- Closes the bearing room of a vacuum pump from below, supports the bearing and brings it oil.
- All heights are measured up from the seat face in the pump body.
- Body: 41.5 mm bore; four M4 threads on a 56 mm circle. The seat lies in a recess 72 mm across and 8 mm deep, closed by a plate.
- Bearing: 28 mm outside, underside at 28 mm. A 24 × 2 mm rubber ring under its outer ring is to be squeezed 20%. The bearing's mount needs 0.3 mm to sink.
- A nut spins under the bearing, 16.5 mm across at most and reaching down to 12 mm. Oil must strike it at 20 mm.
- Oil passages in the bore's wall: supply at 20 mm, return at 11 mm, 5 mm wide.
- Load: about 310 N downward from the rotor (estimate), plus the push of a squeezed rubber ring above the bearing.
- Room air outside, 1 hPa inside.
- Make 600 a year.

One turned piece of aluminium 6061-T6 does three jobs: lid, support and oil jet.

Its top stands at 27.7 mm, which leaves the mount its 0.3 mm. A ledge 1.3 mm lower gives the rubber ring 1.6 mm of height. The 23 mm well clears the spinning nut by at least 3.2 mm at the side and, with the mount sunk by its 0.3 mm, 3.7 mm below.

Oil enters a groove round the cover at 20 mm and leaves it through a 1.5 mm jet. A 4.5 mm hole at 11 mm drains the well into a second groove. Because both grooves run all the way round, the cover of an upright pump works in any of its four screw positions. The O-ring sits below both, squeezed from 2 to 1.55 mm, so oil that creeps along the bore stays inside.

With the pump vented, the rotor alone puts 310 / 4 = 78 N on each screw. The heads are sunk 4 mm into the 7.5 mm flange, which stays 0.5 mm clear of the plate.

The part in build123d (millimetres):

```python
"""Bearing cover."""

from collections import namedtuple
from math import dist
from build123d import *

EDGE_BREAK = 0.3  # on corners given as `broken`; this part gives none
OIL_A = 40
BEARING_Z = 36
DAMPER_GAP = 0.3
SEAT_Z = 8
SEAT_R = 20.75
COVER_FLANGE = 7.5
WELL_Z = 8
FEED_Z = 28
RETURN_Z = 19
FLIP = Rot(180, 0, 0)


def radial(angle, r, z, side=0):
    """A place whose z points away from the pump's axis and whose y points up."""
    return Rot(0, 0, angle) * Plane((r, side, z), x_dir=(0, 1, 0), z_dir=(1, 0, 0)).location


def around(r, z, angles):
    return [Rot(0, 0, a) * Pos(r, 0, z) for a in angles]


BEARING_BOLTS = [p * FLIP for p in around(28, 0, range(45, 360, 90))]
Drilling = namedtuple("Drilling", "places d depth thread tapped flat lead_in", defaults=(None, 0, False, None))


def on(base, places):
    return [base * place for place in places]


def seat(places, d, depth, above=0):
    """A flat-bottomed counterbore or spot face, begun `above` its place."""
    return Drilling([p * Pos(0, 0, above) for p in places], d, depth + above, flat=True)


def counterbored(places, d, thickness, head_d, head_h):
    return [seat(places, head_d, head_h), Drilling(places, d, thickness + 0.3)]


BEARING_COVER_HOLES = counterbored(on(Pos(0, 0, -COVER_FLANGE), BEARING_BOLTS), 4.5, COVER_FLANGE, 8, 4)
JET_HOLES = [Drilling([radial(OIL_A, SEAT_R - 2, FEED_Z - SEAT_Z)], 1.5, 8), Drilling([radial(0, SEAT_R - 3, RETURN_Z - SEAT_Z)], 4.5, 8)]


def drill(table):
    """Cuts a table of holes into the part that is being built."""
    for hole in table:
        r = hole.d / 2
        mouth = [(hole.thread.d / 2, 0), (hole.thread.d / 2, -hole.tapped), (r, -hole.tapped)] if hole.thread else [(r, 0)]
        mouth = [(r + hole.lead_in[0], 0), (r, -hole.lead_in[1])] if hole.lead_in else mouth
        point = 0 if hole.flat or r > 13 else 0.6 * r
        cutter = Solid.revolve(half_section((0, 0), *mouth, (r, -hole.depth), (0, -hole.depth - point)), 360, Axis.Z)
        add([place * cutter for place in hole.places], mode=Mode.SUBTRACT)


def break_corners(section, corners):
    chamfer([v for v in section.vertices() if any(dist((v.X, v.Y), corner) < 0.01 for corner in corners)], EDGE_BREAK)


def half_section(*corners, broken=()):
    """The half section of a round piece, from (radius, z) corners."""
    with BuildSketch(Plane.XZ, mode=Mode.PRIVATE) as section:
        Polygon(*corners, align=None)
        if broken:
            break_corners(section, broken)
    return section.sketch.face()


def groove(r, root, start, width):
    return [(r, start), (root, start), (root, start + width), (r, start + width)]


r, top = SEAT_R - 0.03, BEARING_Z - SEAT_Z - DAMPER_GAP
with BuildPart() as cover:
    revolve(half_section((0, -COVER_FLANGE), (34.5, -COVER_FLANGE), (34.5, 0), (r, 0), *groove(r, SEAT_R - 1.55, 2.7, 2.65),
                         *groove(r, SEAT_R - 3, RETURN_Z - SEAT_Z - 2.5, 5), *groove(r, SEAT_R - 2, FEED_Z - SEAT_Z - 2, 4),
                         (r, top - 1), (r - 0.5, top), (14, top), (14, top - 1.3), (11.5, top - 1.3), (11.5, WELL_Z), (0, WELL_Z)))
    drill(BEARING_COVER_HOLES + JET_HOLES)

result = cover.part
```
